Two resistance coils lie side by side and have to be put in series at one end. Each offers a flat metal ear, 8 mm deep along the coil and 7.7 mm wide; the ears' facing sides are parallel and 24.24 mm apart. A 1.5 mm mica board lies against the ears' ends, with a slot 5 mm wide centred on each 1.26 mm thick ear pair. The connection must pass through these slots, be welded to the ears and keep the board from sliding off. Behind the board there is 4.9 mm before a cement face. It carries 5 A rms, with pulses of 9.75 A, buried in hot sand. 20,000 a year are needed.

A staple meets every point with two bends. I shear it from 0.61 mm stainless strip, 7 mm wide, and form it on a multi-slide; there is no scrap. Stainless welds readily to the ears and stands the heat. The section of 4.3 mm² carries 5 A at 1.2 A/mm².

It measures 24.24 mm over the legs, so both lie flat against the ears' facing sides for spot welding. Below the bridge the legs are 9.5 mm long: 1.5 mm through the mica and 8 mm over the full depth of the ears.

The inside bend radius is 0.8 mm, more than one thickness, so the strip doesn't crack. It also ends 2.04 mm from the ear's middle, inside the slot's 2.5 mm, which lets the bridge sit flat on the mica and hold it. The bridge takes only 0.61 mm of the room behind.

The part in OpenSCAD (millimetres):

```openscad
// Link, drawn upside down: the bridge is at the bottom, its face on the mica at z = 0, and the legs point up.

$fn = 96;

CORE_SPACING = 51;
STRIP_T = 0.61;
BAND_W = 8;
BEND_R = 0.8;
EAR_GAP = 0.04;
EAR_SWING = 30;
EAR_FACE = EAR_GAP / 2 + STRIP_T;
SPACER_T = 1.5;
TONGUE_W = 7;
TONGUE_L = BAND_W + SPACER_T;  // the legs reach through the mica's slots and over the full depth of the ears
LINK_SPAN = CORE_SPACING * sin(EAR_SWING) - 2 * EAR_FACE;
eps = 0.01;

// U-shaped outline, grown by out at the sides and bottom, with rounded lower corners
module outline(out, top) {
    span = LINK_SPAN - 2 * (STRIP_T - out);
    hull() {
        for (side = [-1, 1])
            translate([side * (span / 2 - BEND_R - out), BEND_R])
                circle(r = BEND_R + out);
        translate([-span / 2, BEND_R])
            square([span, top - BEND_R]);
    }
}

module link() {
    rotate([90, 0, 0])
        linear_extrude(height = TONGUE_W, center = true)
            difference() {
                outline(STRIP_T, TONGUE_L);
                outline(0, TONGUE_L + eps);
            }
}

link();
```
